A motor controller, 54 x 26 x 11 mm and 42 g, needs a carrier that also takes its heat into the air stream of an aircraft's nacelle.

Datum: the motor axis, at the front face of the insulating plate that holds the motor. Two M3 motor screws come through there, 9.5 mm to each side at axis height, with fibre washers under their heads. Two more screw heads, 5.5 mm across, sit 9.5 mm above and below the axis. The controller lies between 24 and 78 mm ahead of the datum. Further forward the pod offers a groove, 1.9 mm high and 28 mm wide, centred 5.25 mm above the axis; its bottom is 83.6 mm ahead.

Everything draws out aft through a 42 mm bore. A hard landing loads the controller with 31 N. Sixty a year.

One bent strip does both jobs: a short foot under the two motor screws and a long shelf with the controller glued beneath. I laser it from 1.5 mm 5052 aluminium, which conducts well and takes a 1.5 mm inside bend without cracking.

The shelf is 26 mm wide, like the controller, and 83 mm long, so its end enters the groove and stops 0.6 mm short of the bottom. Its underside is 4.5 mm above the axis. Controller and shelf then reach from 6.5 mm below to 6 mm above it, nearly central in the bore, with air on both sides.

The foot ends 4 mm below the axis and the shelf's top is at 6 mm, so both fit between the upper and lower screw heads. The two holes are 3.4 mm. Their edges come within 1.3 mm of the bend, less than the sheet's thickness, and bending would pull them out of round. So I laser only the outline, and drill the holes after bending.

Held at both ends, the shelf sees at most 31 × 83 / 4 = 643 N mm. Over 9.75 mm³ that is 66 MPa, about a third of yield.

The part in build123d (millimetres):

```python
"""Cooling plate."""

from build123d import *

FORE = (-1, 0, 0)
BASE = (Align.CENTER, Align.CENTER, Align.MIN)
SIDES = (-1, 1)
CLEAR = {2: 2.3, 2.5: 2.8, 3: 3.4, 4: 4.5}  # clearance holes
PLATE = 1.5
ESC = (54, 26, 11)
MOUNT_CROSS = 19
SHELF_Z, SHELF_LONG, SHELF_FOOT, SHELF_BEND = 4.5, 83, 4, 1.5  # cooling plate, from the motor's axis and its plate


def facing(at, way, across=None):
    return Location(Plane(at, x_dir=across, z_dir=way))


def boss(at, way, d, length, mode=Mode.ADD):
    with Locations(facing(at, way)):
        Cylinder(d / 2, length, align=BASE, mode=mode)


def bore(at, way, d, length):
    boss(at, way, d, length, Mode.SUBTRACT)


with BuildPart() as plate:
    with BuildSketch(Plane.XZ) as angle:
        Polygon((0, -SHELF_FOOT), (0, SHELF_Z + PLATE), (-SHELF_LONG, SHELF_Z + PLATE), (-SHELF_LONG, SHELF_Z), (-PLATE, SHELF_Z), (-PLATE, -SHELF_FOOT), align=None)
        for corner, radius in (((-PLATE, SHELF_Z), SHELF_BEND), ((0, SHELF_Z + PLATE), SHELF_BEND + PLATE)):
            fillet(angle.vertices().sort_by_distance(corner)[0], radius)
    extrude(amount=ESC[1] / 2, both=True)
    for side in SIDES:
        bore((0, side * MOUNT_CROSS / 2, 0), FORE, CLEAR[3], PLATE)

result = plate.part
```
